The upper frame of a laboratory instrument has three short rails running front to back. Two carry the roof sheet, and the third carries a heated valve manifold outside the cabinet. They should be one part. Lengths are in mm from the rail's rear end.

- Fit between two 20 x 20 slotted posts whose faces are 290 apart. Their slots have a mouth of 6.2 and lips 1.8 thick, and hold the head of an M5 screw.
- Roof: a sheet lies on top and is screwed down with M3 at 38 and 248.
- Manifold: two M4 screws come in from the side at 96 and 208. They carry 5 kg, centred 71 outside the rail's middle.
- The side covers lie flush against the outer face, so nothing may stand out there.
- Yearly need: 90.

Three places with different screws are served by one plain length of 20 x 20 slotted profile, 6063-T6, sawn to 290 and anodised. Slot nuts go wherever the roof or the manifold needs them, so the rail has no cross holes and fits any of the three places either way round.

Each end is tapped M5, 12.5 deep. The profile's own bore of 4.2 is the right tapping size. A 12 mm screw loses 1.8 in the post's lip and still has 10.2 of thread. Its head is drawn against the inside of the lips, so the outer faces stay clear.

The manifold is the harder load. Its 50 N, shared by two screws, bends the rail by about 24 N x 96 mm = 2.3 N m. It also twists it by 50 N x 71 mm = 3.6 N m, half at each end. The square-sawn ends, clamped flat on the posts, hold that twist.

The model, in OpenSCAD:

```openscad
// Upper side rail.

$fn = 96;

T = 2;  // thickness of the cover behind the rear post
SMALL = 20;

// the slots of the small profile
mouth = 6.2;
lip = 1.8;
room = 11;
straight = 3.4;
floor_depth = 6.1;
core = 4.2;
corner = 1.5;
screw = 5;

END_THREAD = 2.5;  // diameters
UPPER_X = [T + SMALL / 2, 322];
UPPER_SIDE_L = UPPER_X[1] - UPPER_X[0] - SMALL;

size = SMALL;
length = UPPER_SIDE_L;
eps = 0.01;

module drill(d, z0, z1) {
    translate([0, 0, z0])
        cylinder(d = d, h = z1 - z0);
}

module slot() {
    face = size / 2;
    half = [
        [face + 1, mouth / 2],
        [face - lip, mouth / 2],
        [face - lip, room / 2],
        [face - straight, room / 2],
        [face - floor_depth, room / 2 - floor_depth + straight]
    ];
    polygon(concat(half, [for (i = [len(half) - 1 : -1 : 0]) [half[i][0], -half[i][1]]]));
}

module profile_section() {
    difference() {
        offset(r = corner)
            square(size - 2 * corner, center = true);
        for (a = [0 : 90 : 270])
            rotate(a)
                slot();
        circle(d = core);
    }
}

difference() {
    linear_extrude(height = length)
        profile_section();
    drill(screw, -eps, END_THREAD * screw);
    drill(screw, length - END_THREAD * screw, length + eps);
}
```
